A flat lever in a robot's palm swings a finger sideways. It sits on a 2.5 mm hexagon drive pin, its datum, and moves a hardened 3 mm pin on the finger's carrier. That pin circles a pivot 44.5 mm from the datum at a radius of 31.5 mm, 20 degrees to either side of the line between them and one degree more at the stops. The pin must be able to slide in from the front when a finger is fitted. The lever has a height of 1.56 mm to itself, between the palm's floor and the carrier: the carrier's tail slides on the lever and presses it down with up to 170 N. The drive gives at most 0.84 N m. The quantity is 300 a year.

The pin's distance from the datum changes from 13.0 mm in the middle to 18.8 at the stops, so the lever needs a straight fork. I make the slot 3.05 wide and open at the front, with a small flare to catch the pin. The lever is 20.5 long, which keeps the pin in the fork at both stops.

The fork is 7.4 mm wide, leaving prongs of 2.2. At the end of the swing the drive pushes with 0.84 / 0.0184 = 46 N, about 5.6 mm out from where the slot's round end begins. That bends a prong with 46 × 5.6 / 1.18 = 218 MPa.

Pin and tail both rub on it, so I use stainless 420, hardened. The outline is cut by laser; fork and hexagon are broached. Grinding to 1.5 mm comes last, because only 0.06 mm of the height is left for sliding.

The part in CadQuery (millimetres):

```python
"""Spread lever."""

import math

import cadquery as cq

SOCKET_AF = 2.5
LEAD_IN = 0.3
HEX_PLAY = 0.02
TAIL_PIN_AT = 31.5
TAIL_PIN_D = 3
SPREAD_AT = 44.5  # knuckle to its spread drive
LEVER_THICK = 1.5
LEVER_WIDTH = 7.4
LEVER_HUB = 5.6
LEVER_LENGTHS = {"short": 20.5, "long": 22}  # the long fingers swing further, and the short ones' forks pass close by the palm's shell
PRONG_BEVEL = 1.5  # on a fork's outer corners


def hexagon(flats):
    return cq.Workplane("XY").polygon(6, flats / math.cos(math.pi / 6))


LEVER_SLOT_START = SPREAD_AT - TAIL_PIN_AT - 0.2


def lever_blank(build):
    length = LEVER_LENGTHS[build]
    return (
        cq.Workplane("XY")
        .moveTo(0, -LEVER_HUB / 2)
        .lineTo(LEVER_HUB, -LEVER_WIDTH / 2)
        .lineTo(length, -LEVER_WIDTH / 2)
        .lineTo(length, LEVER_WIDTH / 2)
        .lineTo(LEVER_HUB, LEVER_WIDTH / 2)
        .lineTo(0, LEVER_HUB / 2)
        .threePointArc((-LEVER_HUB / 2, 0), (0, -LEVER_HUB / 2))
        .close()
        .extrude(LEVER_THICK)
        .edges("|Z and >X")
        .chamfer(PRONG_BEVEL)
    )


def lever_slot(build):
    """It is open at the front, so that a finger slides straight in."""
    length, width = LEVER_LENGTHS[build], TAIL_PIN_D + 0.05
    return (
        cq.Workplane("XY")
        .center(length, 0)
        .slot2D(2 * (length - LEVER_SLOT_START) + width, width)
        .extrude(LEVER_THICK)
    )


def lever_mouth(build):
    mouth, half = LEVER_LENGTHS[build], TAIL_PIN_D / 2
    return (
        cq.Workplane("XY")
        .polyline([
            (mouth - LEAD_IN, -half),
            (mouth + 1, -half - LEAD_IN - 1),
            (mouth + 1, half + LEAD_IN + 1),
            (mouth - LEAD_IN, half),
        ])
        .close()
        .extrude(LEVER_THICK)
    )


build = "short"

result = (
    lever_blank(build)
    .cut(lever_slot(build))
    .cut(lever_mouth(build))
    .cut(hexagon(SOCKET_AF + HEX_PLAY).extrude(LEVER_THICK))
)
```
